On an analyzer's turntable, each sample has four rimmed test tubes, 16 x 100 mm, that are loaded and removed together. This part holds them. Radii are from the table's axis, heights from its upper face.

- Tube centres at radii 205, 275, 300 and 325 mm on one line. The rims are 18.6 mm wide, and their undersides must sit 20 mm up.
- The 5 mm table plate has a radial slot at every 9°, 21.6 mm wide, with end centres at 205 and 325 mm. The tubes hang through it, but this part may not reach below the plate.
- Room: a 9° sector between radii 182 and 340 mm, with a neighbour on each side.
- One hand lifts it out, full, at about 1 N. The next one is close by, so the sides can't be gripped.
- Acids, solvents, daily washing.

Yearly number: 725.

At 725 a year, with four bores and a wedge outline, a mould pays off. Polypropylene withstands most reagents and washing.

The part is a shell, 20 mm high with 2 mm walls and open below. It is 1 mm short of its sector on each side, so neighbours stand 2 mm apart. Four sleeves hang from the top and reach 4 mm into the table's slot, still 1 mm short of the plate's underside. They locate the rack with about 0.45 mm on each side, so it needs no fastening.

The bores are 16.5 mm at the top, where the rim rests, and widen downward. Walls and sleeves have about 1° of draft, all toward the open side, so the mould needs no slides. At the outer end the gap between sleeve and wall narrows from 0.6 mm to almost nothing; a small web fills it, because it would otherwise need a sliver of mould steel. A 22 mm hole in the top, at radius 240 mm, takes a finger.

The model, in build123d:

```python
"""Rack. A moulded wedge; its four sleeves hold the tubes and drop into a slot of the table. A finger lifts it by the hole in its top.
The origin is at radius 265 on the table's upper face; +x points away from the table's axis."""

from math import radians, tan
from build123d import *

UP = (0, 0, 1)
DOWN = (0, 0, -1)
REAR = (0, 1, 0)
RIGHT = (1, 0, 0)
STATIONS = 40
STEP = 360 / STATIONS
RACK_H = 20
RACK_WALL = 2
RACK_IN = 190
RACK_OUT = 338
TUBE_RS, TUBE_HOLE, SLEEVE_D = (205, 275, 300, 325), 16.5, 21.4  # for rimmed test tubes 16 x 100
DILUTION, REFERENCE, ASSAY, STOCK = TUBE_RS
RACK_R = (DILUTION + STOCK) / 2
FINGER_R, FINGER_D = 240, 22
BASE = (Align.CENTER, Align.CENTER, Align.MIN)


def facing(point, way, x=None):
    """A place at point whose z axis looks along way."""
    return Plane(point, x or (REAR if abs(way[0]) > 0.999 or way[0] and way[2] else RIGHT if way[0] == 0 else UP), way).location


def bosses(d, points, height, way=UP, mode=Mode.ADD):
    with Locations(*[facing(p, way) for p in points]):
        Cylinder(d / 2, height, align=BASE, mode=mode)


def drilled(d, points, depth, way=DOWN):
    bosses(d, points, depth, way, Mode.SUBTRACT)


def outline(points, plane=Plane.XY):
    """A polygon; a third number rounds that corner."""
    with BuildSketch(plane) as sketch:
        Polygon(*[p[:2] for p in points], align=None)
        for p in points:
            if len(p) > 2:
                fillet(sketch.vertices().sort_by_distance(p[:2])[0], p[2])
    return sketch.sketch


def cutout(w, h, r, point, plane):
    with BuildSketch(plane) as sketch:
        with Locations(point):
            RectangleRounded(w, h, r)
    return sketch.sketch


RACK_DRAFT, SLEEVE_DROP = 1, 4


def rack_plan(inset, z):
    half = [(r, r * tan(radians(STEP / 2)) - 1 - inset) for r in (RACK_IN + inset, RACK_OUT - inset)]
    (r0, w0), (r1, w1) = half
    return outline([(r0 - RACK_R, -w0, 13 - inset), (r1 - RACK_R, -w1, 6 - inset), (r1 - RACK_R, w1, 6 - inset), (r0 - RACK_R, w0, 13 - inset)], Plane.XY.offset(z))


def rack_form(wall):
    lean = (RACK_H - wall) * tan(radians(RACK_DRAFT))
    return loft([rack_plan(wall, 0), rack_plan(wall + lean, RACK_H - wall)], ruled=True, mode=Mode.PRIVATE)


with BuildPart() as part:
    add(rack_form(0))
    add(rack_form(RACK_WALL), mode=Mode.SUBTRACT)
    length = RACK_H + SLEEVE_DROP
    lean = length * tan(radians(RACK_DRAFT))
    web = (RACK_OUT - RACK_R - 4, 0)
    loft([cutout(6, 13, 0.3, web, Plane.XY), cutout(6, 13 + 2 * lean, 0.3, web, Plane.XY.offset(RACK_H - 1))], ruled=True)
    with Locations(*[(r - RACK_R, 0, -SLEEVE_DROP) for r in TUBE_RS]):
        Cone(SLEEVE_D / 2 - lean, SLEEVE_D / 2, length - 1, align=BASE)
        Cone(TUBE_HOLE / 2 + 0.8 * lean, TUBE_HOLE / 2, length, align=BASE, mode=Mode.SUBTRACT)
    drilled(FINGER_D, [(FINGER_R - RACK_R, 0, RACK_H)], RACK_WALL)

result = part.part
```
